This hollow limb of a space robot arm joins two joints, and is clamped to the satellite for launch. Frame: z along the first axis; mm.

First joint: a bonded metal insert, 15 outside, z 1.7 to 7.5, with a 2 x 1 notch at +x on top and screws at z 4.7 from +y and -x. The joint's 12 mm hub fills it up to the same height, and is notched alike. A fixed 18 mm housing reaches into the mouth from the seam at z -6 up to z -0.2, and the joint's stop lugs to 1.7.

Second joint: at (4.4, -95.7, -26.9), along (-0.29, -0.84, -0.45). Its 18 mm housing is bonded in to 29.6 behind that point, a 10 mm motor reaches 48.4. The housing's rear notch, 2 x 1.5, faces (-0.08, -0.45, 0.89). On the side away from the notch a circuit board, 11 x 23 x 0.8, lies along the motor, from 24 to 47 behind that point, its outer face 6.3 and its long edges 8.4 from the axis.

Launch lock: a cup, 12 x 6.5, is bonded in with its face at (30.7, -39.4, -5.3), pointing inward along (-0.90, 0.11, 0.42), against a 13 mm post. It brings 90 N, 1.3 N m of tilt and 2 N m of twist.

A lead passes through. Neighbouring skins: 21. Two a year.

A straight limb would pass the launch lock at about 29 mm, and the second joint's motor needs a straight run behind it. So the skin bows out: three mitres take it from the first joint past the cup, and the last run lies on the second axis for 62 mm, where the motor needs 48.4.

Such a hollow shape is sintered in PA12, with 1.5 mm walls, and emptied of powder through both seats. It is 21 mm across at the joints and 24.5 by about 17 at the crest. There the section lies some 45 degrees aslant to the runs, which thins the wall to about 1.0 mm; round the first joint's housing it is 1.1. Both can still be sintered. The lock's whole load, 90 N at 25 mm and both moments, is at most 5.6 N m at the crest: about 20 MPa, where PA12 bears some 45.

A thin wall can't hold the cup. Behind it a pillar, 15 mm in diameter, crosses the whole tube and ties both walls together, with a 7 mm passage for the lead. The seat is 0.2 mm over the cup, for glue: 2 N m on a 12 x 6.5 mm cylinder is 1.4 MPa in the bond. A 14 mm spot face clears the post.

Teeth in both joint seats meet the notches, so neither insert nor housing can be bonded in turned.

The model, in CadQuery:

```python
"""Crest link: number 2 of the arm's six links, 0 (root link) to 5 (tip link), which all share this program."""

import math
import cadquery as cq

FACE = 48  # from the middle to the faces that carry panels and bands
FRAME_Z = (2.5, 122.5)
DECK_T = 2.7
ARM_Z = 54.5  # middle of the panels, and the base axis
SMALL_CUP = (12.7, 0.2, 6.7)  # flexspline: pitch circle, wall, length
GEAR_ROOM = 0.5  # from the wave generator to the motor's wall
GAP = 0.4  # between the shells
BEARING = (10, 15, 3)  # ISO 15, 61700
HOUSING_D = 18
LIP = 1
BEARING_SPACING = 3  # a second outer spacer carries the angle board
ANGLE_BOARD = (14.8, 7.6, 0.8)
CHAMBER = 2.6  # room for the slack coil
MOTOR_WALL = 1.6
MOTOR_SEAT = 4.2
MOTOR_D, MOTOR_L = 10, (9.5, 10.5, 3)  # gearhead, stepper, encoder
FRONT_BEARING_Z = -GAP / 2 - LIP - BEARING[2]
REAR_BEARING_Z = FRONT_BEARING_Z - BEARING_SPACING - BEARING[2]
ANGLE_BOARD_Z = REAR_BEARING_Z - BEARING_SPACING  # its front
BOSS_Z = ANGLE_BOARD_Z - ANGLE_BOARD[2] - CHAMBER
WALL_Z = BOSS_Z - SMALL_CUP[2] - GEAR_ROOM
MOTOR_Z = WALL_Z - MOTOR_WALL
HOUSING_END = MOTOR_Z - MOTOR_SEAT
HUB_D = 12
HUB_TOP = 7.5
HUB_BORE = 8
INSERT_D = 15
HUB_KEY, HOUSING_KEY = (2, 1), (2, 1.5)  # notches for the links' teeth: width, depth
LUG_TOP = 1.7  # of the shaft's lug and flange
HUB_SCREW_Z = 4.7
HUB_ANGLES = (90, 180)
LEAD_IN = 0.3
SLIP = 0.02  # play of turned fits
SEAT_SHOULDER = (16.4, 1.4)  # in the links: bore, length
SEAT_END = HOUSING_END - SEAT_SHOULDER[1]
WALL = 1.5
SEAT_PLAY = 0.2  # two bond lines
TOOTH_PLAY = 0.3
ACCESS_D = 3.4  # over the hub screws
GROOVE_ROOF = 1.1  # skin over the stop lugs in the root link's heel
ROOF_GAP = (7, 1)  # in the root link's seat under the shoulder motor, which would leave a feather edge: width, offset
CAP_T, CAP_SPIGOT = 0.8, (18, 1.8)


def way(azimuth, elevation):
    a, e = math.radians(azimuth), math.radians(elevation)
    return cq.Vector(math.cos(e) * math.cos(a), math.cos(e) * math.sin(a), math.sin(e))


def place(x=0, y=0, z=0, turn=0):
    """A move to a point, after a turn about z."""
    return cq.Location(cq.Vector(x, y, z), cq.Vector(0, 0, 1), turn)


ROOT = cq.Vector(0, -51.5, ARM_Z)
HEEL = cq.Vector(0, -63.5, 55)
SHOULDER = cq.Vector(-7, -71.5, 105)
NECK = cq.Vector(-12.5, -66.5, 147.5)
ELBOW_IN = cq.Vector(-17, -58, 165.5)
ELBOW_OUT = cq.Vector(-53, -87, 169)
CREST = cq.Vector(-39, -105, 185)
BROW = cq.Vector(-21, -121, 183.5)
FOREARM = cq.Vector(29.5, -142.5, 154.5)
KNEE_IN = cq.Vector(50, -153, 144)
KNEE_OUT = cq.Vector(17.5, -192, 148)
UPRIGHT = cq.Vector(6.5, -182.5, 168.5)
WRIST = cq.Vector(5, -173, 214)
TIP = cq.Vector(-11.5, -163, 230)
TIP_WAY, TIP_D = way(-154, 24), 26.5
AXES = [cq.Vector(0, -1, 0), *((b - a).normalized() for a, b in ((HEEL, SHOULDER), (ELBOW_IN, ELBOW_OUT), (BROW, FOREARM), (KNEE_IN, KNEE_OUT), (UPRIGHT, WRIST)))]
SEAMS = [ROOT, SHOULDER, ELBOW_OUT - AXES[2] * 9.5, FOREARM, KNEE_OUT - AXES[4] * 13.5, WRIST - AXES[5] * 10.5]  # elbows and wrist part square beside their mitres
SEAM_D = [21, 21.5, 21, 21, 26, 21]
NOSE = [0, 0, 6, 0, 6, 4.5]
MIDDLE = [0, -60, 115, 0, -135, 0]  # of each range, from the pose as drawn; the elbows' are centred on the stretched arm
SEAT_SIDE = [way(0, 90), way(135, 0), way(130, 75), way(235, 0), way(320, -30), way(175, 0)]  # away from each joint board, but at the base toward it
STOWED = [-11, -87, 199, -56, -33, 116]
LOCKED_LINKS = (2, 5)
DECK_LOCK, SIDE_LOCK = place(22, -18, turn=53), place(0, ARM_Z, turn=15)  # each in its face
BREAKER = (10.2, 12.7)  # the sleeve with its heaters
BREAKER_WASHER = (10, 5.3, 0.5)  # glass-epoxy: it keeps the sleeve's heat out of the tower
TOWER_D = 13
TOWER_ROOF = 1.5
TOWER_ARCH = (14, 5.7)  # through the foot, for a spanner; the parted bolt stays caught in it
TOWER_H = TOWER_ARCH[1] + BREAKER[1] + BREAKER_WASHER[2] + TOWER_ROOF
CUP, CUP_GAP = (12, 6.5), 0.3  # diameter, length; from its face to the teeth's foot
CUP_BOSS, CUP_FLOOR = 15, 2  # the boss goes on across the link as a pillar
CUP_PASSAGE = (7, 13.5)  # through the pillar, for the lead: diameter, height over the cup's face
MITRES = [
    [(HEEL, 21.5, way(-105, 48), AXES[1])],
    [(NECK, 21, way(47, 55), None), (ELBOW_IN, 21, way(-170, 37), AXES[2])],
    [(ELBOW_OUT, 21, way(-107, 22), AXES[2]), (CREST, 24.5, way(-88, 4), None), (BROW, 21, way(-17, 12), AXES[3])],
    [(KNEE_IN, 24, way(-77, -2), AXES[4])],
    [(KNEE_OUT, 26.5, way(-170, 18), AXES[4]), (UPRIGHT, 21, way(89, 28), AXES[5])],
    [(WRIST, 21, way(104, 39), AXES[5])],
]


def joint_plane(k, side):
    """The cartridge's frame at axis k, with -y toward side."""
    return cq.Plane(SEAMS[k] + AXES[k] * NOSE[k], AXES[k].cross(side), AXES[k])


SEAT = [cq.Location(joint_plane(k, SEAT_SIDE[k])) for k in range(6)]
HUB = [SEAT[k] * place(turn=-MIDDLE[k]) for k in range(6)]
TIP_PLACE = cq.Location(cq.Plane(TIP, None, TIP_WAY))


def side_plane(turn, out):
    """A face of the body seen from outside: turn 0 is the front, 90 the right, 180 the rear."""
    normal = way(turn - 90, 0)
    return cq.Plane(normal * out, way(turn, 0), normal)


def link_rows(k):
    """The sections of link k, from its hub to the next seam."""
    last = (SEAMS[k + 1] - AXES[k + 1] * (GAP / 2), SEAM_D[k + 1], AXES[k + 1], None) if k < 5 else (TIP - TIP_WAY * CAP_T, TIP_D, TIP_WAY, None)
    return [(SEAMS[k] + AXES[k] * (GAP / 2), SEAM_D[k], AXES[k], None), *MITRES[k], last]


def sections(rows, wall):
    """Each row as an ellipse (centre and two half axes), clocked so that the runs between them don't twist."""
    out = []
    for centre, d, normal, run in rows:
        tube = cq.Plane(centre, None, run or normal)
        u, v = [(w - tube.zDir * (w.dot(normal) / tube.zDir.dot(normal))) * (d / 2 - wall) for w in (tube.xDir, tube.yDir)]
        if out:
            along = (centre - out[-1][0]).normalized()
            p, q = [w - along * w.dot(along) for w in out[-1][1:]]
            turn = math.atan2(p.dot(v) - q.dot(u), p.dot(u) + q.dot(v))
            u, v = u * math.cos(turn) + v * math.sin(turn), v * math.cos(turn) - u * math.sin(turn)
        out.append((centre, u, v))
    return out


def quarter_ellipse(centre, a, b):
    """The arc from centre + a to centre + b: a quarter of the unit circle, stretched and skewed."""
    columns = (a, b, a.cross(b).normalized(), centre)
    matrix = cq.Matrix([[w.x for w in columns], [w.y for w in columns], [w.z for w in columns]])
    return cq.Edge.makeCircle(1, angle1=0, angle2=90).transformGeometry(matrix)


def mitred_tube(k, wall=0):
    """The solid that link k's skin encloses, in its hub's frame."""
    wires = []
    for centre, u, v in sections(link_rows(k), wall):
        quarters = ((u, v), (v, u * -1), (u * -1, v * -1), (v * -1, u))
        wires.append(cq.Wire.assembleEdges([quarter_ellipse(centre, a, b) for a, b in quarters]))
    return cq.Solid.makeLoft(wires, True).moved(HUB[k].inverse)


def bore(d, low, high):
    return cq.Solid.makeCylinder(d / 2, high - low, cq.Vector(0, 0, low))


def turned(profile):
    """A solid of revolution about z, from diameters and heights."""
    return cq.Workplane("XZ").polyline([(d / 2, z) for d, z in profile]).close().revolve(360, (0, 0, 0), (0, 1, 0)).val()


def hub_seat(k):
    """Room for the insert, the housing's nose, both stop lugs and the lead."""
    mouth, seat = GAP / 2 - NOSE[k], INSERT_D + SEAT_PLAY
    groove_d, floor = HOUSING_D + 2 * GAP, LUG_TOP + GAP
    return turned([(0, mouth - 1), (groove_d, mouth - 1), (groove_d, floor), (seat + 2 * LEAD_IN, floor), (seat, floor + LEAD_IN), (seat, HUB_TOP), (HUB_BORE + 2, HUB_TOP), (HUB_BORE + 2, HUB_TOP + 1.6), (0, HUB_TOP + 1.6)])


def housing_seat(k):
    mouth, seat = -GAP / 2 - NOSE[k], HOUSING_D + SEAT_PLAY
    profile = [(0, mouth + 1), (seat + 2 * LEAD_IN, mouth + 1), (seat + 2 * LEAD_IN, mouth), (seat, mouth - LEAD_IN), (seat, HOUSING_END), (SEAT_SHOULDER[0], HOUSING_END), (SEAT_SHOULDER[0], SEAT_END - 0.1), (0, SEAT_END - 0.1)]
    board_way = cq.Solid.makeCylinder(seat / 2, HOUSING_END - SEAT_END + 0.1, cq.Vector(0, 0, 0), cq.Vector(0, 0, 1), 120).moved(place(z=SEAT_END - 0.1, turn=30))  # the shoulder is left out where the board passes
    return turned(profile).fuse(board_way)


def stowed(k):
    """The move that takes link k to its place for launch."""
    move = place()
    for at, axis, angle in zip(SEAMS[:k + 1], AXES, STOWED):
        move = move * cq.Location(at, axis, angle) * cq.Location(at * -1)
    return move


LOCKS = [place(z=FRAME_Z[1] + DECK_T) * DECK_LOCK, cq.Location(side_plane(90, FACE)) * SIDE_LOCK]
CUPS = {k: stowed(k).inverse * lock * place(z=TOWER_H + CUP_GAP) for k, lock in zip(LOCKED_LINKS, LOCKS)}  # z points into the link


def cup_passage(k):
    """The middle of the way through a cup's pillar, z along the link's last run."""
    (start, *_), (end, *_) = link_rows(k)[-2:]
    middle = (CUPS[k] * place(z=CUP_PASSAGE[1])).toTuple()[0]
    return cq.Location(cq.Plane(cq.Vector(*middle), None, end - start))


def cup_pillar(k):
    passage = bore(CUP_PASSAGE[0], -CUP_BOSS, CUP_BOSS).moved(cup_passage(k))
    return bore(CUP_BOSS, -CUP_BOSS / 2, TIP_D).moved(CUPS[k]).cut(passage).moved(HUB[k].inverse)


def cup_seat():
    """Room for the cup and its bond line, and a spot face for the tower."""
    seat, spot = CUP[0] + SEAT_PLAY, TOWER_D + 1
    return turned([(0, -CUP_BOSS / 2), (spot, -CUP_BOSS / 2), (spot, 0), (seat + 2 * LEAD_IN, 0), (seat, LEAD_IN), (seat, CUP[1]), (0, CUP[1])])


def make_link(k):
    far = HUB[k].inverse * (SEAT[k + 1] if k < 5 else TIP_PLACE)
    if k < 5:
        far_plug, far_seat = bore(SEAM_D[k + 1] + 1, SEAT_END, 1), housing_seat(k + 1)
    else:
        far_plug, far_seat = bore(TIP_D + 2, -CAP_T - CAP_SPIGOT[1], 1), bore(CAP_SPIGOT[0] + 0.1, -CAP_T - CAP_SPIGOT[1] - 0.1, 1)
    room = mitred_tube(k, WALL).cut(bore(SEAM_D[k] + 3, -NOSE[k] - 1, HUB_TOP + 1.2), far_plug.moved(far), *([cup_pillar(k)] if k in CUPS else []))
    link = cq.Workplane(obj=mitred_tube(k))
    if k == 0:
        link = link.union(bore(SEAM_D[k] - SLIP, GAP / 2, LUG_TOP + GAP + GROOVE_ROOF))
    link = link.cut(room)
    if k in CUPS:
        cup = HUB[k].inverse * CUPS[k]
        link = link.union(bore(CUP_BOSS - 2 * LEAD_IN / 3, 0, CUP[1] + CUP_FLOOR).moved(cup)).cut(cup_seat().moved(cup))
    link = link.cut(hub_seat(k)).cut(far_seat.moved(far))
    if k == 0:
        link = link.cut(bore(MOTOR_D + 2 * GAP, MOTOR_Z - sum(MOTOR_L) - GAP, MOTOR_Z).moved(far))  # room for the shoulder motor's encoder
        roof_gap = (
            cq.Workplane("XY", origin=(ROOF_GAP[1], -INSERT_D / 2, HUB_TOP))
            .box(ROOF_GAP[0], INSERT_D, WALL, centered=(True, True, False))
            .intersect(cq.Workplane(obj=bore(INSERT_D + SEAT_PLAY, HUB_TOP, HUB_TOP + WALL)))
        )
        link = link.cut(roof_gap)
    for angle in HUB_ANGLES:
        out = way(angle, 0)
        link = link.cut(cq.Solid.makeCylinder(ACCESS_D / 2, HUB_D * 3 / 4, out * (HUB_D / 2) + cq.Vector(0, 0, HUB_SCREW_Z), out))
    hub_tooth = cq.Workplane("XY").box(2.8, HUB_KEY[0] - TOOTH_PLAY, 2 * HUB_KEY[1] - TOOTH_PLAY)
    link = link.union(hub_tooth.translate((INSERT_D / 2 - 1, 0, HUB_TOP)))  # tooth for the notches of insert and hub
    if k < 5:
        housing_tooth = cq.Workplane("XY").box(HOUSING_KEY[0] - TOOTH_PLAY, 1.2, 2 * HOUSING_KEY[1] - TOOTH_PLAY).val()
        link = link.union(cq.Workplane(obj=housing_tooth.moved(far * place(0, -HOUSING_D / 2 + 0.3, HOUSING_END))))  # tooth for the housing's notch
    return link


result = make_link(2)
```
